Each end of a toy's crankshaft needs a crank that moves a leg and a link round a circle of 3 mm radius, so 200,000 are needed a year. The shaft end is 3.5 mm thick with a flat 1.1 mm from its axis, on the side toward the leg's pivot, and the flat runs 5.8 mm from a shoulder to the end. Measured outward from that shoulder, a 1.2 mm steel link starts at 7.0 mm and the leg's 2.5 mm plastic web at 8.4; both have 5.6 mm holes, turn greased at 70 rpm and have to be kept on. A fixed post leaves 10 mm round the shaft's axis free. The drive gives 60 N mm, but a forced leg can push with 178 N.

Pin, web and hub come in one acetal moulding, since acetal is a good bearing for the link and leg that turn on it. The pin is 5.4 mm thick. The leg's middle stands 2.85 mm off the web, so 178 N gives 178 × 2.85/15.5 = 33 MPa at the root, about half of what acetal takes.

The 8 mm hub has a D-shaped bore, 0.06 mm tight, and is pressed on until it meets the shoulder. The flat drives it and sets its angle. Because the flat faces the pin, about 1 mm of wall stays between the bore and the hole in the pin; a round bore would leave 0.4. That hole takes a tapping screw whose washer head keeps leg and link on. The pin ends 0.2 mm beyond the leg, so the screw never clamps it. The 13 mm web turns well inside the free 10 mm radius.

The part in FreeCAD (millimetres):

```python
"""Crank. Pressed on until it meets the shoulder at the inner end of the shaft's flat.

x runs outward along the shaft's axis, with that shoulder at x = 23.4; the pin lies toward -z.
"""

import math
import FreeCAD as App
import Part
from FreeCAD import Vector

DRAFT = 1
RIB_DRAFT = 0.6
PLAY, LEAD = 0.2, 0.3  # between moulded pieces that move; the chamfer that leads a peg into its bore
JOURNAL = 5.4
SMALL_PILOT = 1.75
THROW = 3  # radius of the circle that the pin runs round
PLATE = 2.5  # the leg's web
LINK_THICK = 1.2
CRANK_X, CRANK_WEB_D = (23.4, 28, 30.2), 13  # hub's end, web's back, web's face
LINK_X = CRANK_X[2] + PLAY
FRONT_X = LINK_X + LINK_THICK + PLAY
PIN_END = FRONT_X + PLATE + PLAY
SHAFT_D, SHAFT_END, SHAFT_FLAT = 3.5, 29.2, 1.1  # the flat at each end lies so far from the axis, toward its crank's pin


def peg(at, d, start, end, draft=0, lead=0):
    """A round boss, pin or hole; lead chamfers its end."""
    base = Vector(start, *at)
    way = Vector(math.copysign(1, end - start), 0, 0)
    high = abs(end - start)
    if draft:
        solid = Part.makeCone(d / 2, d / 2 - high * math.tan(math.radians(draft)), high, base, way)
    else:
        solid = Part.makeCylinder(d / 2, high, base, way)
    if lead:
        solid = solid.makeChamfer(lead, [e for e in solid.Edges if abs(e.CenterOfMass.x - end) < 1e-6])
    return solid


def mouth(at, d, start, way):
    """The lead-in of a bore that runs that way from start."""
    return peg(at, d + 2 * LEAD, start, start + way * (LEAD + 0.1), 45)


def pilot(at, d, mouth, floor):
    """A cored hole for a tapping screw, of that diameter half way down."""
    return peg(at, d + abs(floor - mouth) * math.tan(math.radians(RIB_DRAFT)), mouth, floor, RIB_DRAFT)


hub, back, face = CRANK_X
pin, tight = (0, -THROW), 0.06
part = peg((0, 0), CRANK_WEB_D, back, face, DRAFT).multiFuse([
    peg((0, 0), 8, back, hub, DRAFT),
    peg(pin, JOURNAL, face, PIN_END, lead=LEAD),
]).removeSplitter()

above_flat = Part.makeBox(10, 10, 10, Vector(hub - 1, -5, -SHAFT_FLAT))
for bore in (peg((0, 0), SHAFT_D - tight, hub, SHAFT_END + 0.1), mouth((0, 0), SHAFT_D - tight, hub, 1)):
    part = part.cut(bore.common(above_flat))
part = part.cut(pilot(pin, SMALL_PILOT, PIN_END, back + 0.1))

result = part.removeSplitter()
Part.show(result)
```
